Between the copper and the iron of a 230 V motor winding of class F (155 °C), this piece lines one stator slot and must give 3 mm of creepage to the core, at both ends of the 100 mm stack and over the teeth's shoes. Measured from the motor's axis along the slot's middle, the slot opens 2.5 mm wide, its shoe backs run from (22.9, ±1.25) to (24.2, ±2.86), its sides follow 7 mm teeth set 30° apart, and its floor lies 40.9 mm out along each tooth, with 0.6 mm corners and a 10 mm crown. Beyond the stack, 7 mm wide saddles continue the teeth with flanks straight for 3 mm; a needle then lays the wire, and 240,000 liners are used a year.

Every tenth of a millimetre here takes room from the copper, so the wall is only 0.35 mm. I use channel of PET film faced with aramid paper (NMN, class F), since bare PET does not stand 155 °C for long. It comes already formed to the slot's section, which leaves one operation, sawing to length.

The liner is 105.6 mm long and stands 2.8 mm proud at each end. From the wire over the cuff's edge and back to the iron is 0.35 + 2.8 = 3.15 mm. The cuffs end just short of where the saddles' flanks begin to round, so the wire does not fold them over.

Lips 1.9 mm long lie over the backs of the shoes, covering most of their 2.07 mm, and leave 2.3 mm between them for the needle. The corners at the floor follow the slot's own radii, so the channel lies flat against the iron.

Over the shoes the liner misses its 3 mm: round a lip's edge the way to the iron is only 1.9 + 0.35 = 2.25 mm. A longer lip can't mend that, since even the whole shoe back gives just 2.07 + 0.35 = 2.42 mm. The head of the wedge that closes the slot must become 1 mm thicker, and the tooth caps' inner walls with it, so that the copper starts 1 mm further out and the way grows to about 3.2 mm. This costs some 1.7 of the 58 mm² that a coil side has; the wire then fills 68% of the rest instead of 66%, which a trial winding must prove.

The model, in CadQuery:

```python
"""Slot liner."""

from math import cos, radians, sin, tan
import cadquery as cq

STACK = 100
TEETH = 12
TOOTH_WIDTH = 7
SLOT_OPENING, SHOE_TIP, SHOE_ROOT, TOOTH_ROOT, SLOT_CORNER, SLOT_CROWN = 2.5, 22.9, 24.2, 40.9, 0.6, 10
LINER, CUFF, LIP = 0.35, 2.8, 1.9  # the cuffs give 3 mm of creepage to the core, the lips over the shoes about 2.2
TOOTH_PITCH = 360 / TEETH
LINER_LENGTH = STACK + 2 * CUFF


def polar(radius, angle):
    return (radius * cos(radians(angle)), radius * sin(radians(angle)))


def slope(angle):
    return tan(radians(angle))


def slot_side(x):
    """Half the width of a slot, at x along its middle line."""
    return x * slope(TOOTH_PITCH / 2) - TOOTH_WIDTH / 2 / cos(radians(TOOTH_PITCH / 2))


def beside_tooth(along, across):
    """A point given from a tooth's middle line, as seen from the middle line of the slot beside it."""
    c, s = polar(1, TOOTH_PITCH / 2)
    return (along * c + across * s, along * s - across * c)


def mirrored(half):
    return [(x, -y) for x, y in half] + [(x, y) for x, y in half[::-1] if y]


SHOE_BACK = [(SHOE_TIP, SLOT_OPENING / 2), (SHOE_ROOT, slot_side(SHOE_ROOT))]
SLOT_FLOOR = [beside_tooth(TOOTH_ROOT, TOOTH_WIDTH / 2), (TOOTH_ROOT / cos(radians(TOOTH_PITCH / 2)), 0)]
SHOE_WAY = (cq.Vector(*SHOE_BACK[1]) - cq.Vector(*SHOE_BACK[0])).normalized()
LINER_PATH = mirrored([(cq.Vector(*SHOE_BACK[1]) - SHOE_WAY * LIP).toTuple()[:2], SHOE_BACK[1], *SLOT_FLOOR])
LINER_RADII = [SLOT_CORNER, SLOT_CORNER, SLOT_CROWN, SLOT_CORNER, SLOT_CORNER]


def liner_face(inset):
    """The points of one face of the liner: a lip's end, three points for each rounded corner, the other lip's end."""
    path = [cq.Vector(x, y) for x, y in LINER_PATH]
    inward = [cq.Vector(0, 0, 1).cross((b - a).normalized()) for a, b in zip(path, path[1:])]
    points = [path[0] + inward[0] * inset]
    for corner, n1, n2, radius in zip(path[1:-1], inward, inward[1:], LINER_RADII):
        center = corner + (n1 + n2) * (radius / (1 + n1.dot(n2)))
        points += [center - n * (radius - inset) for n in (n1, (n1 + n2).normalized(), n2)]
    points.append(path[-1] + inward[-1] * inset)
    return [p.toTuple()[:2] for p in points]


def draw_face(sketch, points):
    for i in range(1, len(points) - 1, 3):
        sketch = sketch.lineTo(*points[i]).threePointArc(points[i + 1], points[i + 2])
    return sketch.lineTo(*points[-1])


def liner_section():
    outer, inner = liner_face(0), liner_face(LINER)[::-1]
    channel = draw_face(cq.Workplane("XY").moveTo(*outer[0]), outer)
    return draw_face(channel.lineTo(*inner[0]), inner).close()


liner = liner_section().extrude(LINER_LENGTH)

result = liner
```
